Air-opened diaphragm valve: design the piece between its wet body and its bonnet. Heights are from the body's diaphragm seat.

- Body: seat ring 42 to 52 diameter; its top face, at 6, is 52.2 to 57.2 across.
- Diaphragm: 0.5 PTFE and 2.0 rubber; clamp both to 2.1 at the rim. When open, its back is a cone from height 4.5 at 15 diameter to 2.5 at 41. The space behind it must breathe.
- Piston: 52.8 diameter, underside at 14, 8 thick, lifts 4. Its O-ring wants a 53 bore. Its 14 stem runs down to the diaphragm; the stem's O-ring, at 6.5 when shut, wants 14.2.
- Bonnet: M60 × 2 inside up to 19, then a 57.2 bore to its ceiling at 26. A 1.5 vent hole passes through its wall at 7.5.

Pilot air at 5.5 bar comes down through the stem and enters under the piston. Off the body, the piece must hold the spring in the bonnet against about 470 N, and come out by hand tool. Solvent vapour. 420 a year.

One turned piece does four jobs: air cylinder, stem guide, diaphragm clamp and spring retainer. I choose acetal, which turns to a smooth bore for the O-rings. Both bores and the thread are cut in one chucking, so piston and stem run true.

- A shoulder lands on the body's top face at 6, while the foot stops at 2.1. The squeeze is therefore set by the part and not by how hard the bonnet is tightened.
- The underside is a cone that matches the open diaphragm, so line pressure lays it on a full bed.
- The floor is 8.5 thick at the stem. That is long enough to keep the stem's O-ring in its bore over the 4 mm lift. It leaves 1 mm under the piston for air.
- An M60 × 2 thread, 10 long, holds the spring captive in the bonnet.
- Two 3 mm holes in the underside take a pin spanner. A 1.5 mm hole from one of them leads outward and vents the diaphragm's back.

CAD program (OpenSCAD, mm):

```openscad
// Valve cylinder. Screwed into the bonnet, it keeps the spring captive; its shoulder lands on the body and sets the rim's squeeze
// z = 0 is the base of the valve body; the body's diaphragm seat, the brief's datum, is at RIM_Z

$fn = 96;

UNDERCUT = 3;
WELL_D = 42;
RIM_Z = 62;
RIM_D = 52;
BODY_TOP = 68;
BONNET_THREAD = 60;
PISTON_Z = 76;
PISTON_T = 8;
PISTON_BORE = 53;
STEM_D = 14;
STEM_BORE = 14.2;
VALVE_STROKE = 4;
CYLINDER_D = 57;
CYLINDER_THREAD = [BODY_TOP + UNDERCUT, 81];  // it is 14 into the bonnet before the spring bears
CEILING_Z = PISTON_Z + PISTON_T + VALVE_STROKE;
HUB_Z = RIM_Z - VALVE_STROKE / 2;
VALVE_WEB = [STEM_D + 1, WELL_D - 1];  // the diaphragm's web lies flat at half stroke
FOIL = 0.5;
BACKER_T = 2;
BACKER_CLAMPED = 1.6;
DIAPHRAGM_STACK = FOIL + BACKER_CLAMPED;
BED_Z = HUB_Z + VALVE_STROKE + FOIL + BACKER_T;  // the open diaphragm lies on the cylinder's underside
WEEP_Z = BODY_TOP + UNDERCUT / 2;
WEEP_ANGLE = 105;
BLEED_D = 1.5;
KEY_CIRCLE = 32;
KEY_HOLE = 3;

THREAD_CHAMFER = 1.2;
TOP_CHAMFER = 0.2;
STEM_CHAMFER = 0.8;

r = PISTON_BORE / 2;
wall = CYLINDER_D / 2;
crest = BONNET_THREAD / 2;
foot = RIM_Z + DIAPHRAGM_STACK;
floor_z = PISTON_Z - 1;
low = CYLINDER_THREAD[0];
high = CYLINDER_THREAD[1];

module body() {
    rotate_extrude()
        polygon([
            [WELL_D / 2, foot],
            [RIM_D / 2, foot],
            [RIM_D / 2, BODY_TOP],
            [wall, BODY_TOP],
            [wall, low],
            [crest - THREAD_CHAMFER, low],
            [crest, low + THREAD_CHAMFER],
            [crest, high - THREAD_CHAMFER],
            [crest - THREAD_CHAMFER, high],
            [wall, high],
            [wall, CEILING_Z - TOP_CHAMFER],
            [wall - TOP_CHAMFER, CEILING_Z],
            [r + 0.4, CEILING_Z],
            [r, CEILING_Z - 1.5],
            [r, floor_z],
            [STEM_BORE / 2 + STEM_CHAMFER, floor_z],
            [STEM_BORE / 2, floor_z - STEM_CHAMFER],
            [STEM_BORE / 2, BED_Z],
            [VALVE_WEB[0] / 2 + 0.5, BED_Z],
            [VALVE_WEB[1] / 2, RIM_Z + FOIL + BACKER_T]
        ]);
}

difference() {
    body();

    // for a pin spanner
    for (k = [0, 1])
        rotate([0, 0, WEEP_ANGLE + 180 * k])
            translate([KEY_CIRCLE / 2, 0, foot])
                cylinder(d = KEY_HOLE, h = low - foot);

    // vents the diaphragm's back
    rotate([0, 0, WEEP_ANGLE])
        translate([KEY_CIRCLE / 2, 0, WEEP_Z])
            rotate([0, 90, 0])
                cylinder(d = BLEED_D, h = RIM_D);
}
```
